On the right flank of a robotic mower a small cutting disc trims along walls. Its guard ring sticks out of the flank and needs a cover that may scrape the wall.

Datum: a point on the flank's outer face, 78 mm above the ground; x forward, y up, z outward. The flank is flat and turned 4.2 degrees from the direction of travel, its tail inward.

The ring's axis is upright, at x = −48, z = −35. The ring is 112 mm across and stands from y = −32 to −9. Blades turn inside it, 23 mm below the datum, and the grass must reach them from below, through a comb of bars 7.5 mm apart that closes the ring's underside to fingers and toes.

Screws of 2.9 mm come through the flank at x = 70, −20 and −100, all at y = 0. Reach no more than 33 mm out from the datum, square to the direction of travel, since every millimetre adds to the uncut strip, and at least 30 mm above the ground.

Knocks, sun, wet grass; 30,000 a year.

A part that rubs along walls should give way and spring back, so I mould it in PP with a 2.5 mm wall. The grade is black and UV-stabilised, since plain PP turns brittle in the sun. The ring behind it and the ring's comb guard the blades, which leaves the pod free to bend.

The outer face is turned by 4.2 degrees against the flank, so it runs parallel to the wall. It stands 30.5 mm out at the foot and 23 mm higher up, where about 3 mm remains to the ring. The front end tapers to about 10 mm from the flank, so that the pod slides off an obstacle instead of hooking it.

The floor has a window about 160 mm long, longer than the ring, through which grass rises to the blades. The floor lies 37 mm above the ground.

Three bosses reach back to the flank and take the screws from inside, so none shows. The pod is open toward the flank and leaves the mould that way. Above the foot, the rear corner is bevelled and has six grooves.

The model, in CadQuery:

```python
"""Edge pod."""

import math
import cadquery as cq

LIGHT_WALL = 2.5
DRAFT, LEAST_DRAFT = math.tan(math.radians(1)), math.tan(math.radians(0.6))
SMALL = 2.9
FRONT, SIDE = "XZ", "YZ"  # heights on these run toward -y and +x
SKIRT = [(0, 80), (207, 80), (181, 434, 82), (0, 475, 480)]
POD_TURN = math.degrees(math.atan2(SKIRT[1][0] - SKIRT[2][0], SKIRT[2][1] - SKIRT[1][1]))
POD_SCREWS = (-70, 20, 100)  # from the datum toward the tail, so against x
POD_SIDE = [(-117, -41, 5), (123, -41, 5), (123, -28, 3), (118, -22, 3), (118, 7, 4), (112, 20, 5), (-105, 23, 5), (-117, 10, 5)]  # along the flank toward the tail, up
POD_SECTION = [(-50, -20), (-50, 17), (-36, 30.5, 5), (-28, 30.5, 3), (-20, 23, 3), (7, 23, 4), (35, 11), (35, -20)]  # up, outward
POD_CORNER, POD_RIBS, POD_SEAM = [(-135, 9), (-95, 44.6), (-135, 44.6)], range(-10, 7, 3), -31  # the bevelled rear corner, its grooves, and the seam of the foot
POD_WINDOW = [(-108, -5), (53, -5), (51, 15.5, 5), (-106, 27, 5)]  # lets the grass rise into the blades


def border(points, inset=0, h=0):
    """The lines and arcs of an outline of (u, v, corner radius) at height h, moved inward by inset."""
    spots = [cq.Vector(p[0], p[1], h) for p in points]
    turn = sum(a.cross(b).z for a, b in zip(spots, spots[1:] + spots[:1]))
    inward = cq.Vector(0, 0, math.copysign(1, turn))
    corners = []
    for k, spot in enumerate(spots):
        a, b = (spot - spots[k - 1]).normalized(), (spots[(k + 1) % len(spots)] - spot).normalized()
        spot = spot + inward.cross(a + b) * (inset / (1 + a.dot(b)))
        r = points[k][2] if len(points[k]) > 2 else 0
        r = r and max(r - math.copysign(1, a.cross(b).dot(inward)) * inset, 0.3)
        reach = r * math.tan(a.getAngle(b) / 2)
        corners.append((spot - a * reach, a, spot + b * reach, r))
    edges = []
    for (start, way, end, r), (following, onward, *_) in zip(corners, corners[1:] + corners[:1]):
        assert (following - end).dot(onward) > 0, f"no room for the radii near {end}"
        if r:
            edges.append(cq.Edge.makeTangentArc(start, way, end))
        edges.append(cq.Edge.makeLine(end, following))
    return edges


def prism(points, h0, h1, plane="XY", inset=0):
    base = cq.Workplane(plane)
    wire = cq.Wire.assembleEdges(border(points, inset, h0)).moved(base.plane.location)
    return base.add(wire).toPending().extrude(h1 - h0)


def drafted(points, h0, h1, inset=0):
    """The outline at h0, narrowing toward h1."""
    low = border(points, inset, h0)
    high = border(points, inset + abs(h1 - h0) * DRAFT, h1)
    faces = [cq.Face.makeFromWires(cq.Wire.assembleEdges(rim)) for rim in (low, high)]
    for a, b in zip(low, high):
        if a.geomType() == "LINE":
            corners = [a.startPoint(), a.endPoint(), b.endPoint(), b.startPoint()]
            faces.append(cq.Face.makeFromWires(cq.Wire.makePolygon(corners, close=True)))
            continue
        start, centre, top = a.startPoint(), a.arcCenter(), b.arcCenter()
        if math.hypot(top.x - centre.x, top.y - centre.y) < 1e-6:
            up = (start - centre).cross(a.tangentAt(0))
            section = cq.Wire.makePolygon([start, b.startPoint(), top, centre], close=True)
            sector = cq.Solid.revolve(section, [], math.degrees(a.Length() / a.radius()), centre, centre + up)
            faces.extend(f for f in sector.Faces() if f.geomType() == "CONE")
        else:
            faces.append(cq.Face.makeRuledSurface(a, b))
    return cq.Workplane(obj=cq.Solid.makeSolid(cq.Shell.makeShell(faces)))


def boss(size, root, x):
    """A boss for a thread-forming screw, from its seat to its root in a wall."""
    r = 2.1 * size / 2
    return cq.Workplane(obj=cq.Solid.makeCone(r, r + root * LEAST_DRAFT, root, cq.Vector(x, 0, 0)))


def pilot(size, depth, x):
    """Its cored hole, with a lead-in."""
    r = 0.4 * size
    return (
        cq.Workplane("XZ", origin=(x, 0, 0))
        .polyline([(0, 0), (r + 0.4, 0), (r, 0.5), (r - depth * LEAST_DRAFT, depth), (0, depth)])
        .close()
        .revolve(360, (0, 0, 0), (0, 1, 0))
    )


def pod_body(wall=0):
    side = [(-u, *rest) for u, *rest in POD_SIDE]
    outer = prism(POD_SECTION, -150, 150, SIDE, wall).rotate((0, 0, 0), (0, 1, 0), POD_TURN)
    taper = prism([(130, -20), (130, 7.5), (40, 28), (-150, 60), (-150, -20)], -60, 60, FRONT, wall)
    above_foot = prism(
        [(-31, 32.5), (-8, 11), (40, 11), (40, 60), (-31, 60)], -160, -80, SIDE, -wall
    ).rotate((0, 0, 0), (0, 1, 0), POD_TURN)
    corner = prism(POD_CORNER, -60, 60, FRONT, -wall).intersect(above_foot)
    return drafted(side, -wall, 45, wall).intersect(outer).intersect(taper).cut(corner)


def pod_window():
    return prism(POD_WINDOW, 36, 45, FRONT)


pod = pod_body().cut(pod_body(LIGHT_WALL))

# Bosses, cut off where they would come through a wall
boss_limit = pod_body(1.2)
for u in POD_SCREWS:
    pod = pod.union(boss(SMALL, 40, -u).intersect(boss_limit))
for u, depth in zip(POD_SCREWS, (14, 21, 26)):
    pod = pod.cut(pilot(SMALL, depth, -u))

for v in POD_RIBS:
    pod = pod.cut(prism(POD_CORNER, -v - 1.6, -v, FRONT, -1))

seam = (
    cq.Workplane("XY")
    .box(260, 1.2, 51, centered=False)
    .translate((-130, POD_SEAM - 1.2, -1))
    .cut(pod_body(0.5))
)
pod = pod.cut(seam).cut(pod_window())

result = pod
```
